Datum: the underside of a robot clamp's top plate, at its middle line.
- The jaw hangs from this plate and backs a cardboard case while the opposite jaw presses with up to 990 N.
- It holds a rubber pad, 280 × 250 mm, centred 254 mm below the datum. The case is 300 mm wide along the jaw.
- The plate has two rows of M10 threads, 68 mm either side of the middle, seven a row at 40 mm pitch. The jaw is reset along them for other cases.
- An air cylinder runs along the middle, down to 113 mm.
- Beside it, only the strips from 49 to 93 mm off the middle are free. A moving plate passes 30 mm below the datum.
- 1,200 a year.

The jaw has to pass on both sides of the cylinder, so its top is two tabs, 40 mm wide, from 51 to 91 mm off the middle. They clear their neighbours by 2 mm. Below the cylinder the plate widens to 300 mm for the pad.

The press force acts 246 mm below the middle of the tabs' level part and bends them with 244 N m. At a row of 11 mm holes, 58 mm of width is left. With 15 mm of thickness the stress is 112 MPa, which suits S355.

Thickness also has a ceiling. With a washer and M10 head below it, 15 mm fills 27 of the 30 mm above the moving plate.

Laser cutting makes the outline, and both tabs are bent in one stroke. The inside radius is 32 mm, about twice the thickness, so the steel bends without cracking. Four rows of holes in the tabs match the plate's 40 mm pitch, so at least two rows meet threads at each setting.

CAD program (build123d, mm):

```python
"""Fixed jaw. The datum lies at y = 0, z = -90; x runs along the cylinder and z points up."""

import math
from dataclasses import dataclass
from functools import cache
from build123d import *

PITCH = {3: 0.5, 4: 0.7, 5: 0.8, 6: 1, 8: 1.25, 10: 1.5, 12: 1.75, 16: 2, 24: 3}
CLEARANCE = {3: 3.4, 4: 4.5, 5: 5.5, 6: 6.6, 8: 9, 10: 11, 12: 13.5, 16: 17.5, 24: 25}
CASE, CASE_X, CASE_TOP = (360, 300, 275), -10, -205
PLATE, PLATE_TOP = (460, 320, 15), -75
JAW_BOTTOM = -475
PAD = (280, 250, 3)
FIXED_JAW_SHEET, FIXED_JAW_BEND = 15, 32


def grid(xs, ys):
    return [(x, y) for x in xs for y in ys]


def under(z, x=0, y=0):
    return Plane((x, y, z), x_dir=(1, 0, 0), z_dir=(0, 0, -1))


def right(side, x=0, z=0):
    """A face that looks toward -y; its own x and y are the part's x and z."""
    return Plane((x, -side, z), x_dir=(1, 0, 0), z_dir=(0, -1, 0))


def front(x, y=0, z=0):
    return Plane((x, y, z), x_dir=(0, 1, 0), z_dir=(1, 0, 0))


def outline(*corners):
    """A flat face through corners (x, y) or (x, y, radius)."""
    points, turns = [Vector(*corner[:2]) for corner in corners], []
    for before, here, after, corner in zip(points[-1:] + points, points, points[1:] + points[:1], corners):
        radius = corner[2] if len(corner) > 2 else 0
        back, on = (before - here).normalized(), (after - here).normalized()
        half = math.radians(back.get_angle(on)) / 2
        crown = here + (back + on).normalized() * (radius / math.sin(half) - radius) if radius else None
        turns.append((here + back * (radius / math.tan(half)), crown, here + on * (radius / math.tan(half))))
    edges = []
    for (start, crown, end), following in zip(turns, turns[1:] + turns[:1]):
        if crown is not None:
            edges.append(Edge.make_three_point_arc(start, crown, end))
        edges.append(Edge.make_line(end, following[0]))
    face = Face(Wire(edges))
    return face if face.normal_at().Z > 0 else outline(*corners[::-1])


def turned(*profile):
    """A solid of revolution about z, through corners (radius, z) or (radius, z, fillet)."""
    return Solid.revolve(Plane.XZ * outline(*profile), 360, Axis.Z)


@dataclass
class Holes:
    """A pattern of like holes whose mouths lie in one plane."""
    plane: Plane
    spots: list
    d: float
    depth: float
    tapped: bool = False
    through: bool = False
    counterbore: tuple = ()  # diameter, depth
    fine: float = 0
    reamed: bool = False

    @property
    def pitch(self):
        return self.fine or PITCH[self.d]

    @property
    def core(self):
        return round(self.d - self.pitch, 1) if self.tapped else self.d

    @property
    def drilled(self):
        return self.depth + (3 * self.pitch if self.tapped and not self.through else 0)

    def places(self, lift=0):
        return [self.plane.location * Pos(x, y, lift) for x, y in self.spots]

    def threads(self):
        return [{"male": False, "d": self.d, "pitch": self.pitch, "from": list(a.position), "to": list(b.position)}
                for a, b in zip(self.places(), self.places(-self.depth))]

    def cutters(self):
        mouth, sunk = self.counterbore or (self.d, 0)
        profile = [(0, 0.5), (mouth / 2, 0.5)] + ([(mouth / 2, -sunk), (self.d / 2, -sunk)] if sunk else []) + [(self.d / 2, -self.depth)]
        if self.drilled > self.depth:
            profile += [(self.core / 2, -self.depth), (self.core / 2, -self.drilled)]
        hole = turned(*profile, (0, -self.drilled))
        return [place * hole for place in self.places()]


def machine(*features):
    """Cuts bores and hole patterns from the piece that is being built."""
    add([cutter for feature in features for cutter in feature.cutters()], mode=Mode.SUBTRACT)


PLATE_Z = PLATE_TOP - PLATE[2]
FIXED_JAW_X = CASE_X - CASE[0] / 2 - PAD[2] - FIXED_JAW_SHEET
FIXED_JAW_TOE = 12
FIXED_JAW_TAB, FIXED_JAW_NOTCH, FIXED_JAW_SHOULDER = (51, 91), CASE_TOP - 6, CASE_TOP + 20  # the tabs keep to the free strips beside the cylinder
WIDTH_TAP_SIDE = 68
WIDTH_TAPS = Holes(under(PLATE_Z), grid(range(-165, 76, 40), (-WIDTH_TAP_SIDE, WIDTH_TAP_SIDE)), 10, PLATE[2], tapped=True, through=True)  # with the jaw's own holes, for cases 200 to 510 wide


def angle_section(corner, level_end, upright_end, sheet, bend):
    """A sheet bent square, by its outer corner and the far ends of its level and its upright leg."""
    x, y = corner
    inner_x, inner_y = x + math.copysign(sheet, level_end - x), y + math.copysign(sheet, upright_end - y)
    return outline((x, y, bend + sheet), (level_end, y), (level_end, inner_y), (inner_x, inner_y, bend), (inner_x, upright_end), (x, upright_end))


FIXED_JAW_HOLES = Holes(under(PLATE_Z - FIXED_JAW_SHEET), WIDTH_TAPS.spots[2:10], CLEARANCE[10], FIXED_JAW_SHEET, through=True)


def fixed_jaw_edge(tab_end):
    """The fixed jaw seen from the front: two tabs that straddle the cylinder."""
    inner, outer = FIXED_JAW_TAB
    half = [(CASE[1] / 2, JAW_BOTTOM, 10), (CASE[1] / 2, FIXED_JAW_NOTCH, 10), (outer, FIXED_JAW_SHOULDER, 10), (outer, tab_end, 0), (inner, tab_end, 0), (inner, FIXED_JAW_NOTCH, 10)]
    return outline(*half, *[(-y, z, r) for y, z, r in half[::-1]])


@cache
def make_fixed_jaw():
    with BuildPart() as jaw:
        extrude(right(0) * angle_section((FIXED_JAW_X, PLATE_Z), FIXED_JAW_TOE, JAW_BOTTOM - 1, FIXED_JAW_SHEET, FIXED_JAW_BEND), CASE[1], both=True)
        extrude(front(FIXED_JAW_X - 1) * fixed_jaw_edge(PLATE_TOP), PLATE[0], mode=Mode.INTERSECT)
        machine(FIXED_JAW_HOLES)
    return jaw.part


result = make_fixed_jaw()
```
